At the end of each drone arm a housing carries the motor and encloses its speed controller, 12,000 a year. The datum is the rotor axis at the arm tube's axis, x outward, z up. The 30 mm tube ends at x = −41.5, where two 3.6 mm leads and one of 2.2 mm come out to the controller, and has a 4 mm hole underneath at x = −60.5; a separate cap closes over it with M3 screws at x = −50 and −71, y = ±19.5. The motor base is 77 mm across, rests at z = 8, enters the cup with a 73.6 mm spigot down to z = 6.5, and has M3 threads at 33 mm radius on the diagonals. The controller's 49 × 34 mm metal base spans x = −26 to 23, with M3 ears at (10.5, 21.5) and (−10.5, −21.5), and needs cooling through a 1.5 mm soft pad squeezed by 0.35 mm. Its lamp shines down beyond x = 28 through a lens under z = −11. A nozzle can hang from M3 screws at x = ±12 on the underside, z = −17, by a mount of 33 × 19 mm; where there is none, blanking screws fill the holes. Thrust is 117 N and torque 3 N m, in spray and rinsing water.

The housing must hold a tube, carry a motor and shed heat, so it is one aluminium die casting, painted against spray. At 12,000 a year the die replaces several machined pieces.

The cup is 78 mm across with walls of about 2 mm. Its flat seat for the pad lies at z = −10.5, and two bosses for the ears stand 1.15 mm higher. The screws therefore stop on metal and the pad keeps its 0.35 mm squeeze. Slots 5.1 mm deep under the seat leave cooling ribs open to the air below and keep the section thin for casting. Where a nozzle hangs, its mount covers the middle of the inner ribs, and that pod sheds less heat.

The lower half of the tube clamp is cast on, 38 mm long and ribbed. Thrust loads it with 117 N × 60 mm = 7 N m. A stud 1.2 mm high enters the tube's hole, which sets the rotor upright and stops the pod from turning or sliding off.

Motor screws rise through posts from below. From x = ±19.5 outward the pad's seat widens to join the posts at z = −10.5, which also fills the small corners behind them. With straight sides it would stop 0.2 to 0.7 mm short of each post, and die steel that thin and 5.1 mm high wouldn't last. Two 3.4 mm holes in the floor drain the cup. The outer end is stepped and has a window over the lens.

The model, in build123d:

```python
"""Pod housing. The cup under the motor that holds and cools its controller, with the lower half of the tube clamp."""

import math
from build123d import *

TUBE_D = 30
M3_CLEAR = 3.4
DRAFT, CAST_DRAFT = 1, 2
POD_D, POD_BOTTOM, POD_TOP, POD_WALL, POD_FLOOR = 78, -17, 8, 2, 1.4
POD_SPLIT, POD_CLAMP_END, POD_TUBE_END, POD_BORE, POD_WAY = 0.5, -79, -41, TUBE_D + 0.06, 22
POD_CLAMP_SCREWS = [(x, y) for x in (-50, -71) for y in (-19.5, 19.5)]
POD_FLANGE, POD_GATE_FLAT, POD_RIBS = 23.8, 0.2, (-45, -60, -75)
POD_POST_R, POD_POST_SEAT, POD_SHELF = 33, -11.5, -10.5
POD_STUD_X, POD_STUD_HOLE = -60.5, 4                      # a stud in the clamp enters the tube and sets the rotor's axis upright
SHELF_HALF, FIN_ROWS, FIN_GAP = 18, (5.8, 10.3, 14.8), 3  # the controller's flat seat, and the cooling ribs under it
SHELF_END_X, SHELF_END_HALF = 19.5, 23                    # the seat's ends widen into the motor posts, so that no thin die steel stands between
HEAT_PAD_T, HEAT_PAD_SQUEEZE = 1.5, 0.35                  # 23%, or 17 to 30% with the casting's 0.1; 0.23 K/W
CONTROLLER_Z = POD_SHELF + HEAT_PAD_T - HEAT_PAD_SQUEEZE  # the bosses that its ears are screwed down on
CONTROLLER_EARS = ((10.5, 21.5), (-10.5, -21.5))
LENS_X, LENS_Z, NOZZLE_SCREW_X = 28, -11, 12
POD_DRAINS = ((0, -26), (0, 26))
BASE_BOTTOM = 6.5
SUB, CUT = Mode.SUBTRACT, Mode.INTERSECT
UP, DOWN = (0, 0, 1), (0, 0, -1)


def sin(a): return math.sin(math.radians(a))


def cos(a): return math.cos(math.radians(a))


def tan(a): return math.tan(math.radians(a))


def polar(r, a): return (r * cos(a), r * sin(a))


def swung(p, a): return (p[0] * cos(a) - p[1] * sin(a), p[0] * sin(a) + p[1] * cos(a))


def rect(x0, x1, y0, y1): return [(x0, y0), (x1, y0), (x1, y1), (x0, y1)]


def level(z): return Plane.XY.offset(z)


def area(points):
    return sum(a[0] * b[1] - a[1] * b[0] for a, b in zip(points, points[1:] + points[:1])) / 2


def shape(points, plane=Plane.XY, radius=0):
    """A polygon as a sketch, with rounded corners if a radius is given."""
    points = list(points)
    with BuildSketch(plane) as sketch:
        Polygon(*(points if area(points) > 0 else points[::-1]), align=None)
        if radius:
            fillet(sketch.vertices(), radius)
    return sketch.sketch


def slab(points, plane, depth, draft=0, radius=0, both=False, mode=Mode.ADD):
    """Extrudes a polygon from its plane, to the side that the depth's sign gives; the draft narrows it."""
    for way in (1, -1) if both else (math.copysign(1, depth),):
        face = shape([(u, way * v) for u, v in points], Plane(plane.origin, plane.x_dir, plane.z_dir * way), radius)
        extrude(face, abs(depth), taper=draft, mode=mode)


def turned(profile, at=(0, 0, 0), way=UP, mode=Mode.ADD):
    """Revolves (radius, height) points about the line from at along way."""
    frame = Plane(at, z_dir=way)
    revolve(shape(profile, Plane(frame.origin, frame.x_dir, -frame.y_dir)), Axis(at, way), mode=mode)


def pin(at, way, d, length, draft=0, mode=Mode.ADD):
    """A round boss or hole of diameter d where it starts."""
    turned([(0, 0), (d / 2, 0), (d / 2 - length * tan(draft), length), (0, length)], at, way, mode)


POD_POST_ANGLES = (45, 135, 225, 315)
POD_POSTS = [polar(POD_POST_R, a) for a in POD_POST_ANGLES]


def clamp_half(way):
    """One half of the pod's tube clamp, above (1) or below (-1) the split, with three ribs and its screw bosses."""
    with BuildPart() as part:
        turned([(r, x) for x, r in [(POD_CLAMP_END, 0), (POD_CLAMP_END, 16.5), (POD_CLAMP_END + 1, 17), (POD_TUBE_END + (6 if way < 0 else 1.5), 17), (POD_TUBE_END + (6 if way < 0 else 1.5), 0)]], way=(1, 0, 0))
        for x in POD_RIBS:
            turned([(0, x - 3), (16.5, x - 3), (18.2, x - 1.8), (18.2, x + 1.8), (16.5, x + 3), (0, x + 3)], way=(1, 0, 0))
        slab(rect(POD_CLAMP_END, POD_TUBE_END + (9 if way < 0 else 1.5), -30, 30), level(way * POD_SPLIT), way * 20, CAST_DRAFT, mode=CUT)
        for x, y in POD_CLAMP_SCREWS:
            pin((x, y, way * POD_SPLIT), (0, 0, way), 8.4, 9, CAST_DRAFT)
            slab(rect(x - 4, x + 4, y * 0.6, y), level(way * POD_SPLIT), way * 8.5, CAST_DRAFT)
        slab(rect(POD_CLAMP_END + 4, POD_TUBE_END - 2, -19.5, 19.5), level(way * POD_SPLIT), way * 2.5, CAST_DRAFT)
        slab(rect(POD_CLAMP_SCREWS[-1][0], POD_CLAMP_SCREWS[0][0], -POD_FLANGE, POD_FLANGE), level(way * POD_SPLIT), way * 2.5, DRAFT)
    return part.part


def tube_seat():
    """The clamp's bore, the shoulder 0.5 beyond the tube's end, and the way for the leads."""
    with BuildPart() as part:
        turned([(0, POD_CLAMP_END - 1), (POD_BORE / 2, POD_CLAMP_END - 1), (POD_BORE / 2, POD_TUBE_END), (POD_WAY / 2, POD_TUBE_END), (POD_WAY / 2, POD_TUBE_END + 8), (0, POD_TUBE_END + 8)], way=(1, 0, 0))
    return part.part


tapped = True

r, inner, floor, shelf = POD_D / 2, POD_D / 2 - POD_WALL, POD_BOTTOM + POD_FLOOR, POD_SHELF
with BuildPart() as part:
    turned([(0, POD_BOTTOM), (r - 3.5, POD_BOTTOM), (r - 0.45, POD_BOTTOM + 4), (r, -POD_SPLIT), (r - 0.3, POD_TOP), (0, POD_TOP)])
    add(clamp_half(-1))
    flat = r - POD_GATE_FLAT                                 # where the gate is trimmed
    slab([(flat - 0.12, -POD_SPLIT - 11), (r + 1, -POD_SPLIT - 11), (r + 1, 10.5), (flat - 0.12, 10.5), (flat, -POD_SPLIT)], Plane.XZ, 10, both=True, mode=SUB)
    slab(rect(LENS_X, r + 9, -40, 40), level(LENS_Z), -10, -CAST_DRAFT, mode=SUB)
    with BuildPart(mode=SUB):
        turned([(0, floor), (inner - 3, floor), (inner - 0.8, floor + 3), (inner - 0.1, POD_TOP), (0, POD_TOP)])
        slab(rect(LENS_X - POD_WALL, r + 9, -40, 40), level(LENS_Z + POD_WALL), -10, -CAST_DRAFT, mode=SUB)
        for a in POD_POST_ANGLES:
            slab([swung(p, a) for p in rect(POD_POST_R - 4, r + 5, -4, 4)], level(BASE_BOTTOM), -23, -CAST_DRAFT, radius=3.8, mode=SUB)
        slab(rect(-r, r, -SHELF_HALF, SHELF_HALF), level(shelf), -6, -3, mode=SUB)
        for s in (1, -1):
            slab(rect(s * SHELF_END_X, s * r, -SHELF_END_HALF, SHELF_END_HALF), level(shelf), -6, -3, mode=SUB)
        for x, y in CONTROLLER_EARS:
            pin((x, y, CONTROLLER_Z), DOWN, 7.6, 7, -3, SUB)
    depth = shelf - POD_FLOOR - POD_BOTTOM
    for y in [s * row for row in FIN_ROWS for s in (1, -1)]:
        slab(rect(-math.sqrt((inner - 3) ** 2 - (abs(y) + 1) ** 2), LENS_X - 2.5, y - FIN_GAP / 2, y + FIN_GAP / 2), level(POD_BOTTOM), depth, 3, radius=1.2, mode=SUB)
    for x0, x1 in ((3.5 - inner, -NOZZLE_SCREW_X - 4), (4 - NOZZLE_SCREW_X, NOZZLE_SCREW_X - 4), (NOZZLE_SCREW_X + 4, LENS_X - 2.5)):
        slab(rect(x0, x1, -2.6, 2.6), level(POD_BOTTOM), depth, 3, radius=1.2, mode=SUB)
    add(tube_seat(), mode=SUB)
    stud = POD_STUD_HOLE / 2 - 0.03
    turned([(0, -0.3), (stud, -0.3), (stud - 0.04, 0.9), (stud - 0.34, 1.2), (0, 1.2)], (POD_STUD_X, 0, -POD_BORE / 2))
    slab(rect(-r - 2, -r + 6, -POD_WAY / 2, POD_WAY / 2), level(-POD_SPLIT), 10, -CAST_DRAFT, mode=SUB)
    slab(rect(LENS_X + 2.5, LENS_X + 6.5, -7, 7), level(LENS_Z), POD_WALL, -3, mode=SUB)
    for x, y in POD_POSTS:
        pin((x, y, POD_POST_SEAT), DOWN, 6, 6, -CAST_DRAFT, SUB)
    if tapped:
        for x, y in POD_POSTS:
            pin((x, y, POD_POST_SEAT), UP, M3_CLEAR, 20, mode=SUB)
        for x, y in POD_DRAINS:
            pin((x, y, POD_BOTTOM), UP, M3_CLEAR, POD_WALL, mode=SUB)
        for x, y in [*POD_CLAMP_SCREWS, *CONTROLLER_EARS, (-NOZZLE_SCREW_X, 0), (NOZZLE_SCREW_X, 0)]:
            pin((x, y, 0), DOWN, 3, 20, mode=SUB)

result = part.part
```
